A sweeper's control electronics sit in a gasketed box made from a folded aluminium trough with open ends. This part closes one end and carries that end on the frame.

Datum: the centre of the trough's back, which lies on the mounting plane.
- The trough ends 165 mm from the centre. It is 170 mm wide, and its rim is 72 mm above the plane.
- Its long sides have rims that make it 214 mm wide in all. The gasket and lid need the same flat rim across the end, out to 187 mm.
- Frame threads: M5, 197 mm from the centre and 70 mm either side.
- The mounting screws must be reachable with the lid on.

The full box weighs about 3 kg and shakes with the machine. Rain must stay out. 400 a year.

One folded sheet can be wall, rim and foot at once. I use 2 mm 5052-H32, which bends without cracking and welds to the aluminium trough all round, so the corner is tight without sealant.

The wall stands against the trough's end. At its top a flange turns outward to 187 mm, with its face at 72 mm, and carries the gasket on across the end. It is 214 mm long, the trough's full width over its rims.

Bending alone doesn't make the rim flat at the corners. The bend's outer radius is 4.5 mm, so the sheet leaves a groove 4.5 mm wide at the face between each of the trough's rims and this flange, and rain could pass through it under the gasket. I have both grooves filled with weld and ground flush at 72 mm before the gasket goes on. The lower bend leaves the same groove along the trough's back, and it is open into the box. It is filled from below and ground flush with the back, because a bead that stands proud would rock the box on the frame. Each groove is filled through the full 2 mm of the trough's sheet, where it has narrowed to 0.8 mm and the filler bridges it. The program draws the sheet as bent; the weld comes when the end joins the trough.

At the bottom a foot turns outward too and reaches 205 mm. Its two 5.5 mm holes lie at 197 mm, so a screw head starts almost 6 mm beyond the lid's edge and a key goes straight down to it with the lid on. No mounting hole opens into the box.

The blank is laser-cut and bent twice, both ways outward. It is symmetrical and closes either end. The aluminium stays bare.

CAD program (OpenSCAD, mm):

```openscad
// Box end.

$fn = 96;

BEND_R = 2.5;  // inner radius
T = 2;  // sheet thickness
BOX = [330, 170, 72];
BOX_FLANGE = 22;
BOX_FEET = [394, 140];
eps = 0.01;

x = BOX[0] / 2;
y = BOX[1] / 2 + BOX_FLANGE;
flange_end = x + BOX_FLANGE;
foot_end = BOX_FEET[0] / 2 + 8;

// The area whose offsets are the inner and outer skins of the sheet.
module bend_core() {
    r = BEND_R + T;
    translate([x + r, r])
        square([foot_end - x - r, BOX[2] - 2 * r]);
}

// Section of the folded sheet: flange on top, foot at the bottom.
module folded() {
    difference() {
        offset(r = BEND_R + T) bend_core();
        offset(r = BEND_R) bend_core();
        translate([flange_end, BOX[2] / 2])
            square([foot_end - flange_end + 10, BOX[2]]);
        translate([foot_end, -1])
            square([10, BOX[2] + 2]);
    }
}

// as bent; weld then fills the grooves that both bends leave at the trough, ground flush
difference() {
    rotate([90, 0, 0])
        linear_extrude(2 * y, center = true)
            folded();
    for (side = [-1, 1])
        translate([BOX_FEET[0] / 2, side * BOX_FEET[1] / 2, -eps])
            cylinder(d = 5.5, h = T + 2 * eps);
}
```
